Two of these hold down the slide of a small wire cutter, one on each side; 2,400 are needed a year, preferably all alike.

Positions are from the cutter block's rear face (x forward) and the middle of its channel (y outward).

- Seat on the block: y 19.55 to 38.1, x 0 to 47. An offcut slot starts at x 47 and must stay open. The cylinder's front face stands at x 0 and is bolted on before the keepers.
- M6 threads in the seat: x 7.6 and 39.4, y 26.
- Slide: its flank is at y 19.03 and its top 0.04 below the seat. It travels 10 mm.
- A lug on the slide, reaching y 12.7, passes between the two keepers.
- Lift from the slide: up to about 90 N at a cut, with grit and grease present.

The load is small but the face is rubbed at every cut, so wear decides. The keeper is milled from 42CrMo4 flat stock, hardened to 48 HRC and blackened. Its underside is ground, because the slide's 0.04 mm of play is measured from it.

It is 46.4 mm long, on a seat of 47 mm, and 25.1 mm wide. That puts its inner edge at y = 13.0: it covers 6 mm of the slide and clears the lug by 0.3 mm. At the seat's full length its rear end would have no gap to the cylinder, and a small error in length or hole position would make it foul. The 46.4 mm leaves 0.3 mm at each end of the seat. Holes 0.1 mm out in both keeper and block, and a length 0.1 mm over, take up 0.25 mm of that.

At 6.35 mm thick it takes the whole countersunk head of an M6 screw, with about 3 mm of plain hole left below.

The two holes are 31.75 mm apart, centred along the length and 0.45 mm off centre across it. Turned half round, the same piece fits the other side.

The part in OpenSCAD (millimetres):

```openscad
// Keeper. Its origin is the middle of its underside, at x 23.5, y 25.55 on the block; +Y points outward.

$fn = 96;
eps = 0.01;

M6_CLEAR = 6.6;
CSK_D = 13.44;  // head of ISO 10642 M6
BLOCK_W = 76.2;
BLOCK_EDGE = 0.3;
KEEPER_L = 46.4;  // 0.3 short of the seat at each end
KEEPER_W = 25.1;
KEEPER_T = 6.35;
KEEPER_PITCH = 31.75;
KEEPER_SCREW_Y = 26;
KEEPER_Y = (BLOCK_W - KEEPER_W) / 2;

// Plate on z = 0 with its top edges chamfered
module plate() {
    hull() {
        translate([-KEEPER_L / 2, -KEEPER_W / 2, 0])
            cube([KEEPER_L, KEEPER_W, KEEPER_T - BLOCK_EDGE]);
        translate([-KEEPER_L / 2 + BLOCK_EDGE, -KEEPER_W / 2 + BLOCK_EDGE, 0])
            cube([KEEPER_L - 2 * BLOCK_EDGE, KEEPER_W - 2 * BLOCK_EDGE, KEEPER_T]);
    }
}

// Through hole with a 90 degree countersink at the top of the plate
module countersunk_hole() {
    rotate_extrude()
        polygon([
            [0, -eps],
            [M6_CLEAR / 2, -eps],
            [M6_CLEAR / 2, KEEPER_T - (CSK_D - M6_CLEAR) / 2],
            [CSK_D / 2 + eps, KEEPER_T + eps],
            [0, KEEPER_T + eps]
        ]);
}

difference() {
    plate();
    for (x = [-KEEPER_PITCH / 2, KEEPER_PITCH / 2])
        translate([x, KEEPER_SCREW_Y - KEEPER_Y, 0])
            countersunk_hole();
}
```
